- Job: hold one liquid sample, up to 1.5 mL, in an autosampler. Users must see through it and judge 0.5, 1.0 and 1.5 mL.
- Datum: the tray's face. The rim is at 32 mm. The needle stops at 2 mm, and if set too low it hits the inside bottom with 10 N.
- Tray pocket: 12.0 mm across at its smallest.
- Screw cap: right-hand, single-start round thread, 9.2 mm over the crests, 8.2 mm at the root, 1.5 mm pitch. Its 1 mm silicone septum seals on the rim, with the cap tightened to about 70 N mm. It needs at least 6 mm from rim to shoulder.
- Insert: 6.0 mm outside, 31 mm long, ending level with the rim.
- Gripper: fingers 2 mm high close on a plain neck below the thread.
- Exposure: water, alcohols, acetonitrile, hexane, dichloromethane; autoclave at 121 °C.
- Quantity: 20 million a year.

Solvents, clear sight and the autoclave point to borosilicate glass 3.3. At 20 million a year it is formed from drawn tube on a rotary machine, so the body is simply the tube: 11.6 mm with a 0.9 mm wall, leaving 0.4 mm in the tightest pocket.

The insert sets the inside floor at 1.0 mm. A 0.1 mm hollow underneath makes the vial stand on a ring and keeps the stretched centre off the tray. The needle's 10 N gives about 25 MPa there, to be tested.

A 6.2 mm bore clears the insert and leaves a 1.0 mm neck wall, enough for rounded rim edges with a level sealing ring between them. Two full turns of thread, faded out over 45 degrees at each end, leave 2.5 mm of plain neck for the fingers.

The 9.8 mm inside diameter holds 75.4 µL per millimetre, so raised enamel lines sit at 7.6, 14.3 and 20.9 mm, all on the straight wall.

CAD program (CadQuery, mm):

```python
"""Vial."""

from math import cos, pi, radians, sin, tan
import cadquery as cq

BODY_R = 11.6 / 2
HEIGHT = 32
WALL = 0.9  # the tube's own wall
ROOM_R = BODY_R - WALL
HEEL_ROUND = 1.5
FLOOR_Z = 1.0  # an insert 31 long stands flush with the rim
DISH = FLOOR_Z - WALL  # leaves the floor as thick as the wall under the needle
DISH_R, RING_R, DISH_ROUND = 2.5, 4, 4  # hollow inside the standing ring
SHOULDER_Z, SHOULDER_ANGLE = 23.3, 35
SHOULDER_ROUND, NECK_ROUND = 2.4, 0.6
NECK_R = 8.2 / 2  # also the thread's root
BORE_R = 6.2 / 2  # takes inserts of 6
RIM_ROUND, MOUTH_ROUND = 0.3, 0.5  # fire-polished edges; the rim seals on the septum, the mouth leads tips in
THREAD_D, PITCH = 9.2, 1.5
THREAD_TURNS = 2
THREAD_TOP = HEIGHT - 1
THREAD_FOOT = THREAD_TOP - THREAD_TURNS * PITCH
THREAD_AT = 180  # degrees from +X to both ends of the full thread
FLANK_ANGLE, CREST_ROUND = 30, 0.35  # leave the cap's half-round thread 0.18 of play along the axis
ROOT_ROUND = 0.4  # blends both flanks into the neck
TOE_R, TOE_RUN = NECK_R - 0.01, 0.49 * PITCH  # the blends end just under the neck's face, short of the next turn
BURIED_R = (NECK_R + BORE_R) / 2  # the bead's back, inside the neck's wall
FLANK_RISE = THREAD_D / 2 - TOE_R + CREST_ROUND / sin(radians(FLANK_ANGLE)) - CREST_ROUND  # to where the flanks meet
FLANK_RUN = FLANK_RISE * tan(radians(FLANK_ANGLE))
RUN_OUT = 45  # degrees over which each end flattens into the neck
ENAMEL = 0.02  # thickness
MARKS_ML = (0.5, 1.0, 1.5)
MARKS_Z = [round(FLOOR_Z + 1000 * ml / (pi * ROOM_R**2), 1) for ml in MARKS_ML]
MARK_WIDTH = 0.6
MARK_AT, MARK_ARC = 246, 22  # degrees from +X to the start of the level lines, and from there along them


def shoulder(r, depth=0):
    """The point (r, z) of the shoulder's slope, so deep under its outside."""
    slope = radians(SHOULDER_ANGLE)
    return r, round(SHOULDER_Z + (BODY_R - r) * tan(slope) - depth / cos(slope), 2)


BODY = [(0, DISH), (DISH_R, DISH, DISH_ROUND), (RING_R, 0, DISH_ROUND), (BODY_R, 0, HEEL_ROUND),
        (*shoulder(BODY_R), SHOULDER_ROUND), (*shoulder(NECK_R), NECK_ROUND)]
RIM = [(NECK_R, HEIGHT, RIM_ROUND), (0, HEIGHT)]
ROOM = [(0, FLOOR_Z), (ROOM_R, FLOOR_Z, WALL),
        (*shoulder(ROOM_R, WALL), SHOULDER_ROUND - WALL), (*shoulder(BORE_R, WALL), NECK_ROUND + WALL),
        (BORE_R, HEIGHT, MOUTH_ROUND), (NECK_R, HEIGHT), (NECK_R, HEIGHT + 1), (0, HEIGHT + 1)]


def section(corners):
    outline = cq.Wire.makePolygon([cq.Vector(*corner[:2]) for corner in corners], close=True)
    face = cq.Face.makeFromWires(outline)
    for r, z, radius in (corner for corner in corners if len(corner) == 3):
        point = cq.Vector(r, z)
        nearest = min(face.Vertices(), key=lambda v: (v.Center() - point).Length)
        face = face.fillet2D(radius, [nearest])
    return face.outerWire().moved(cq.Plane.named("XZ").location)


def revolved(corners):
    return cq.Workplane("XZ").add(section(corners)).toPending().revolve(360, (0, 0, 0), (0, 1, 0))


def bead(angle):
    """The corners of the thread's section, so many degrees up from its foot; the run-outs narrow and flatten."""
    fade = (max(-angle, angle - 360 * THREAD_TURNS, 0) / RUN_OUT) ** 2
    wide, high = 1 - fade / 2, 1 - 0.99 * fade
    z, flank, toe = THREAD_FOOT + PITCH * angle / 360, wide * FLANK_RUN, wide * TOE_RUN
    return [(BURIED_R, z - toe), (TOE_R, z - toe), (TOE_R, z - flank, wide * ROOT_ROUND),
            (TOE_R + high * FLANK_RISE, z, wide * CREST_ROUND),
            (TOE_R, z + flank, wide * ROOT_ROUND), (TOE_R, z + toe), (BURIED_R, z + toe)]


# base, wall, shoulder and neck
vial = revolved(BODY + RIM)

# thread with its run-outs
thread = cq.Solid.makeLoft([
    section(bead(angle)).rotate((0, 0, 0), (0, 0, 1), THREAD_AT + angle)
    for angle in range(-RUN_OUT, 360 * THREAD_TURNS + RUN_OUT + 1, 15)
])
vial = vial.union(cq.Workplane(obj=thread))

# room, bore and the mouth's lead-in
vial = vial.cut(revolved(ROOM))

# level lines, standing on the wall
marks = (
    cq.Workplane("XZ")
    .pushPoints([(BODY_R, z) for z in MARKS_Z])
    .rect(2 * ENAMEL, MARK_WIDTH)
    .revolve(MARK_ARC, (0, 0, 0), (0, 1, 0))
    .rotate((0, 0, 0), (0, 0, 1), MARK_AT)
)
vial = vial.union(marks)

result = vial
```
